- Supports the front edge of a sliding lid and ties the two end caps of a sheet-steel case together near the top front.
- Datum: rear edge of the case's fixed top strip, at its underside, on the centre line. The strip is 1 mm steel and 25 mm deep.
- The lid is level with the strip and comes in from the rear.
- Each cap offers a flat pad facing down, 4.5 mm below datum, with a vertical 3.6 mm hole at x ±108.5 mm, 4.5 mm behind the edge. The caps' inner ledges start at x ±102.5 mm; their inner faces are at ±114.5 mm.
- Under the strip, a gauge bracket leaves 2.5 mm of height.
- A cap can pull outward with 62 N at its pad.
- Needed: 3,000 a year, for indoor use.

Two jobs share one strip of 1 mm DC01 steel, laser cut, folded and spot welded to the case, then coated with it. Ten millimetres lap under the fixed strip for the welds. Another ten stand out behind as the lid's ledge, followed by a 5 mm lip sloping down at 15° so that the lid rides up instead of butting.

The ledge is 186 mm long and ends before the caps' inner ledges. Beyond it, 9 mm wide ears step down 4.5 mm to pass under the pads, and end 1 mm short of the caps' faces. Each has a 4.2 mm hole for a pressed M3 nut, so the screw goes in from above. The same holes locate the rail for welding.

The step is the weak place. With no support from the pad, 62 N × 4.5 mm on a 9 × 1 mm section gives about 190 MPa, near or past yield, so this pull has to be tested.

The model, in CadQuery:

```python
"""Lid rail. Spot welded under the top strip, whose edge is y = 0 and whose underside, the datum's height, is z = 1. The lid rides up its lead-in, and its ears tie the caps together."""

from math import cos, radians, sin, tan
import cadquery as cq

WIDTH = 238
SHEET = 1
RAIL_L, RAIL_LAP, RAIL_LEDGE, RAIL_LEAD, RAIL_ANGLE = 186, 10, 10, 5, 15
EAR_W, EAR_X, EAR_END, EAR_DROP = 9, 97, 113.5, 4.5  # the rail's ends step down under the caps' ledges
CAP_T = 4.5
CAP_X = WIDTH / 2 - CAP_T
PAD_AXIS = 6
RAIL_SCREWS = [(s * (CAP_X - PAD_AXIS), EAR_W / 2) for s in (-1, 1)]
STANDOFF_D = 4.2


def round_bends(sheet, inside, outside):
    """Round the bends of a folded sheet, given a point mid-edge on each; the inside radius is one thickness."""
    for points, radius in ((inside, SHEET), (outside, 2 * SHEET)):
        for point in points:
            sheet = sheet.edges(cq.selectors.NearestToPointSelector(point)).fillet(radius)
    return sheet


half, slope = SHEET / 2, radians(RAIL_ANGLE)

# the strip, with its lead-in sloping down
miter = half * tan(slope / 2)
tip_y = RAIL_LEDGE + RAIL_LEAD * cos(slope)
tip_z = half - RAIL_LEAD * sin(slope)
rail = (
    cq.Workplane("YZ")
    .polyline([
        (-RAIL_LAP, 0),
        (RAIL_LEDGE - miter, 0),
        (tip_y - half * sin(slope), tip_z - half * cos(slope)),
        (tip_y + half * sin(slope), tip_z + half * cos(slope)),
        (RAIL_LEDGE + miter, SHEET),
        (-RAIL_LAP, SHEET),
    ])
    .close()
    .extrude(RAIL_L / 2, both=True)
)
rail = round_bends(
    rail,
    inside=[(0, RAIL_LEDGE - miter, 0)],
    outside=[(0, RAIL_LEDGE + miter, SHEET)],
)

# one ear, from the middle of the rail, then its mirror image
miter = half * tan(radians(45) / 2)
step_x = EAR_X + EAR_DROP
ear = (
    cq.Workplane("XZ")
    .polyline([
        (0, 0),
        (EAR_X - miter, 0),
        (step_x - miter, -EAR_DROP),
        (EAR_END, -EAR_DROP),
        (EAR_END, SHEET - EAR_DROP),
        (step_x + miter, SHEET - EAR_DROP),
        (EAR_X + miter, SHEET),
        (0, SHEET),
    ])
    .close()
    .extrude(-EAR_W)
)
ear = round_bends(
    ear,
    inside=[(EAR_X - miter, EAR_W / 2, 0), (step_x + miter, EAR_W / 2, SHEET - EAR_DROP)],
    outside=[(EAR_X + miter, EAR_W / 2, SHEET), (step_x - miter, EAR_W / 2, -EAR_DROP)],
)
rail = rail.union(ear.mirror("YZ", union=True))

# for clinch nuts; they also locate it in the welding jig
holes = cq.Workplane("XY").pushPoints(RAIL_SCREWS).circle(STANDOFF_D / 2).extrude(-2 * EAR_DROP)
result = rail.cut(holes)
```
